A wire handle turns on two inward-pointing ends, and each end needs a bearing that holds it against the flat front of a freezer drawer. The wire is 3.5 mm thick. Its axis lies 63.5 mm above the front's lower edge, and its straight end runs from 37 to 46.5 mm beside the centre line, where a bend of 7 mm centreline radius begins. The front is 1.2 mm stainless 304 and is free from 43 to 76.8 mm in height; a label plate ends 35 mm from the centre line. The wire must turn through 167° by hand, also at −80 °C, and is never removed. A tug pulls it straight off the front with 50 N. Four bearings a rack make 4,000 a year.

With the wire never coming out, a strap welded over it is enough: a hump with a foot above and below, in 0.8 mm stainless 304.

The hump's inside radius is 2 mm, centred 2 mm off the front. The 3.5 mm wire then has 0.5 mm of total play, so it turns freely with a little frost. The strap is 10 mm wide and sits 38 to 48 mm from the centre line. Its outer edge covers the first 1.5 mm of the wire's bend, where the wire has strayed only 0.16 mm, within the play.

Under the tug each foot takes 25 N, about 5 mm from its weld: 25 × 5.1 / 1.07 mm³ ≈ 120 MPa, below the 215 MPa or so at which soft 304 yields. The welds are 16 mm apart. The strap is 25 mm long, from 51 to 76 mm up the front, with corners rounded to 3 mm. It is laser-cut, formed over a mandrel and tumbled.

The part in OpenSCAD (millimetres):

```openscad
// Clip. A saddle strap; the handle's pin lies along x, EYE_R above the underside of the feet.
// Origin: on the drawer's front, 63.5 mm above its lower edge and 43 mm from the centre line; y runs up the front, z off it.

$fn = 96;

T = 0.8;  // gauge of the strap
SPOT_D = 2;  // dent that a spot weld leaves; the laser marks its place
SPOT_DEPTH = 0.1;
WIRE = 3.5;
CLIP_L = 25;
CLIP_W = 10;
CLIP_CORNER = 3;
CLIP_SLOPE = 75;
CLIP_SPOTS = 16;
EYE_R = WIRE / 2 + 0.25;
eps = 0.01;

apex = EYE_R + (EYE_R + T / 2) / cos(CLIP_SLOPE);
toe = (apex - T / 2) / tan(CLIP_SLOPE);
bend_r = 1.5 * T;  // bends at the toes, on the centreline
bend_y = toe + bend_r * tan(CLIP_SLOPE / 2);
bend_z = T / 2 + bend_r;

function arc(centre, r, from, to) =
    let (n = ceil(abs(to - from) * $fn / 360))
    [for (i = [0:n])
        let (a = from + (to - from) * i / n)
        centre + r * [cos(a), sin(a)]];

// Line along the strap, from -y to +y, d above its centreline
function side(d) = concat(
    [[-CLIP_L / 2 - eps, T / 2 + d]],
    arc([-bend_y, bend_z], bend_r - d, -90, CLIP_SLOPE - 90),
    arc([0, EYE_R], EYE_R + T / 2 + d, 90 + CLIP_SLOPE, 90 - CLIP_SLOPE),
    arc([bend_y, bend_z], bend_r - d, 270 - CLIP_SLOPE, 270),
    [[CLIP_L / 2 + eps, T / 2 + d]]
);

module strap() {
    rotate([90, 0, 90])
        linear_extrude(CLIP_W + 2 * eps, center = true)
            polygon(concat(side(T / 2), [for (p = side(-T / 2)) [-p[0], p[1]]]));
}

module outline() {
    translate([0, 0, -eps])
        linear_extrude(2 * EYE_R + T + 2 * eps)
            offset(r = CLIP_CORNER)
                offset(delta = -CLIP_CORNER)
                    square([CLIP_W, CLIP_L], center = true);
}

module clip() {
    difference() {
        intersection() {
            strap();
            outline();
        }
        for (y = [-CLIP_SPOTS / 2, CLIP_SPOTS / 2])
            translate([0, y, T - SPOT_DEPTH])
                cylinder(d = SPOT_D, h = SPOT_DEPTH + eps);
    }
}

clip();
```
